- This block joins a rover's rear cross beam to its pivot, so that the beam can tilt by ±15°.
- Datum: the pivot's axis, which runs fore and aft.
- Below: the beam's top face, 11 mm under the axis. The beam is 20 mm wide, with a 6 mm slot along its middle for M4 nuts.
- Around: a fixed fork with 30.2 mm between its cheeks and a flat roof 15.28 mm above the axis. The block itself must meet this roof at ±15°.
- On the axis: an 8 mm pin in two bought plastic bushes, 8 x 10 x 10 mm, with 15 x 1 mm flanges that run against the cheeks.
- Loads: 63 N upward in bumps; about 4 N m of twist between block and beam about the vertical, when the rover turns on the spot.
- Outdoors, dry. One a year.

A single block with bores in two directions and a fitted underside is a milling job, from 6061-T6 bar.

Two 1 mm flanges and 0.2 mm of float leave 28 mm for its width. One 10 mm bore, reamed right through, seats both bushes in line.

The top lies 11 mm above the axis. For its corners to touch the roof at 15°, half the length must be (15.28 - 11 cos 15°) / sin 15° = 18 mm, so the block is 36 mm long. It is then its own stop.

Two M4 screws hold it down, 12 mm either side of the axis. Their heads sink into 8 mm counterbores, 7 mm deep, clear of the roof, with 3.9 mm of metal left to the bore.

Screws in a slot hold the twist by friction. At 12 mm from the middle and a friction of 0.15, 4 N m needs about 1.1 kN of clamping from each: tight M4 screws give that, but once they loosen, the block would turn in their play. The underside therefore straddles the beam by 3 mm, in a saddle 20.1 mm wide. Over its 36 mm length, 4 N m becomes about 110 N at each end, metal on metal.

CAD program (build123d, mm):

```python
"""Pivot block."""

from build123d import *

UP = (Align.CENTER, Align.CENTER, Align.MIN)
DOWN = (Align.CENTER, Align.CENTER, Align.MAX)
Y = Vector(0, 1, 0)
Z = Vector(0, 0, 1)
M4_CLEAR = 4.5
SEAT_CHAMFER = 0.3
PROFILE = 20
BLOCK_L, BLOCK_W, BLOCK_H, BLOCK_SCREW, BLOCK_SINK, SINK_D = 36, 28, 22, 12, 7, 8
SADDLE_W, SADDLE_H = PROFILE + 0.1, 3  # the block straddles the beam, which holds the twist if the screws slip
REAR_BUSH = (8, 10, 10, 15, 1)


def spot(at, z=Z, x=None):
    """A place: the piece's origin, and where its z and x point."""
    return Location(Plane(origin=Vector(at), x_dir=x, z_dir=z))


seat = REAR_BUSH[1] / 2
with BuildPart() as block:
    with Locations((0, 0, BLOCK_H / 2)):
        Box(BLOCK_L, BLOCK_W, BLOCK_H + SADDLE_H, align=DOWN)
    with Locations((0, 0, -BLOCK_H / 2)):
        Box(BLOCK_L, SADDLE_W, SADDLE_H, align=DOWN, mode=Mode.SUBTRACT)
    chamfer(block.edges().filter_by(Axis.X).group_by(Axis.Z)[0].sort_by(Axis.Y)[1:3], SEAT_CHAMFER)
    Cylinder(seat, BLOCK_W, rotation=(90, 0, 0), mode=Mode.SUBTRACT)
    with Locations(spot((0, -BLOCK_W / 2, 0), Y), spot((0, BLOCK_W / 2, 0), -Y)):
        Cone(seat + SEAT_CHAMFER, seat, SEAT_CHAMFER, align=UP, mode=Mode.SUBTRACT)
    with Locations((BLOCK_SCREW, 0, BLOCK_H / 2), (-BLOCK_SCREW, 0, BLOCK_H / 2)):
        CounterBoreHole(M4_CLEAR / 2, SINK_D / 2, BLOCK_SINK)

result = block.part
```
